Two ball bearings on a robot's 15 mm wheel axle have to be kept 12 mm apart by their inner rings. Measured outward from the smaller bearing's face, the housing between them has a web from 0.7 to 3.5 mm with a 17.2 mm hole, and beyond it a 22.5 mm bore. The inner rings are 17.9 mm across at the smaller bearing and 19.2 mm at the larger, whose outer ring begins at 19.7 mm. Both outer rings can slide inward in the housing, the larger one by 1.1 mm against a wave washer. When the robot lands on its side, the axle is knocked inward with up to an estimated 8 kN. That force must reach the web within 0.5 mm of travel. The yearly need is 2,000.

A plain spacer would hold the distance but let the knock pass through the balls, so I give it a step. The first 3.8 mm are 16.8 mm across and run through the web with 0.2 mm to spare all round. The rest is 19.2 mm, as wide as the larger inner ring and clear of the outer one. The step stands 0.3 mm off the web, so it turns freely in service and lands there in a knock.

The ring of contact, from 17.2 to 19.2 mm, is 57 mm², so 8 kN presses it with 140 MPa. That suits 7075 aluminium.

I turn and bore it from bar and face it to its 12 mm length in a second chucking. The bore is 0.04 mm over the axle's journal, with a 0.3 mm lead at each end so that it slides on easily.

The model, in OpenSCAD:

```openscad
// Thrust sleeve. z is the distance from the robot's middle; the smaller bearing's face, where the sleeve begins, lies at z = 64.5.

$fn = 96;

FIT = 0.04;
AXLE_D = 15;
JOURNAL_D = AXLE_D + 0.005;  // near the top of its band, js6
INNER_BEARING_X = 59.5;
BEARING_W = 5;
OUTER_BEARING_X = 76.5;
WEB_X = [65.2, 68];
THRUST_D = [16.8, 19.2];
THRUST_GAP = 0.3;
LEAD_IN = 0.3;

// A body of revolution about z through [diameter, z] points.
module turned(profile) {
    rotate_extrude()
        polygon([for (p = profile) [p[0] / 2, p[1]]]);
}

THRUST_SKIN = [
    [THRUST_D[0] - 0.4, INNER_BEARING_X + BEARING_W],
    [THRUST_D[0], INNER_BEARING_X + BEARING_W + 0.2],
    [THRUST_D[0], WEB_X[1] + THRUST_GAP],
    [THRUST_D[1], WEB_X[1] + THRUST_GAP],
    [THRUST_D[1], OUTER_BEARING_X]
];

function sleeve_bore(x0, x1) =
    let (bore = JOURNAL_D + FIT, lead = sign(x1 - x0) * LEAD_IN)
    [
        [bore + 2 * LEAD_IN, x0],
        [bore, x0 + lead],
        [bore, x1 - lead],
        [bore + 2 * LEAD_IN, x1]
    ];

turned(concat(THRUST_SKIN, sleeve_bore(OUTER_BEARING_X, INNER_BEARING_X + BEARING_W)));
```
